The electronics box of a driverless sweeper gives off 250 W and is cooled by filtered outside air, in at the front and out at the rear. Design its long wall; one part serves front and rear, 400 a year. It stands on a flat tray, between end walls whose inner faces are 714 apart and under a flange 160 above the tray, and its seams must keep out rain. Each wall takes two bought units, fans in front and grilles behind: hood 140 square, four M5 screws on a 120 square. The fans also have a 120 spigot, the grilles none. The hottest modules stand in rows about 235 to either side of the middle, with fins running front to back. The fans pass 85 m³/h together.

At 85 m³/h the air takes up about 28 W/K, so 250 W warms it by 9 K. That holds whichever way the air runs, but the modules stay cool only if it passes over their fins, so the openings go in line with the hot rows, 225 to each side of the middle.

They sit at half height, 80 up, which leaves 10 of wall above and below each 140 hood for the weld seams. The openings are 121 for the 120 spigots, with four 5.5 holes round each. Fans and grilles share that pattern, and it is symmetrical, so the same sheet serves both ends of the air's path.

The wall is a flat rectangle, 714 by 160, in 2 mm 5052 aluminium. That is thick enough to seam-weld to tray, flange and end walls without burning through, and it needs no paint. Folded flanges would only add corners to seal. All of it is cut on the laser.

The part in CadQuery (millimetres):

```python
"""Box wall."""

import cadquery as cq

RAIL_W = 30
RAIL_X = 335
TUBE = 25
LID_H = 160
VENT_X = 225
VENT_D = 120
VENT_SCREWS = [(a, b) for a in (-60, 60) for b in (-60, 60)]
SIDES = (1, -1)  # left, right
RAIL_OUT = RAIL_X + RAIL_W / 2

TRAY_HALF = RAIL_OUT + TUBE
LID_END = TRAY_HALF - 16


def make_box_wall():
    """Walls, flange and tray are seam-welded. Two filter fans in the front wall blow 85 m3/h over the units and out at the rear one, which carries off 250 W at 9 K.
    Drawn lying flat: x runs across from the wall's middle, y up from the tray."""
    vents = [(s * VENT_X, LID_H / 2) for s in SIDES]
    return (
        cq.Workplane("XY")
        .box(2 * LID_END - 4, LID_H, 2, centered=(True, False, False))
        .faces(">Z")
        .workplane(origin=(0, 0, 0))
        .pushPoints(vents)
        .hole(VENT_D + 1)
        .pushPoints([(x + a, z + b) for x, z in vents for a, b in VENT_SCREWS])
        .hole(5.5)
    )


result = make_box_wall()
```
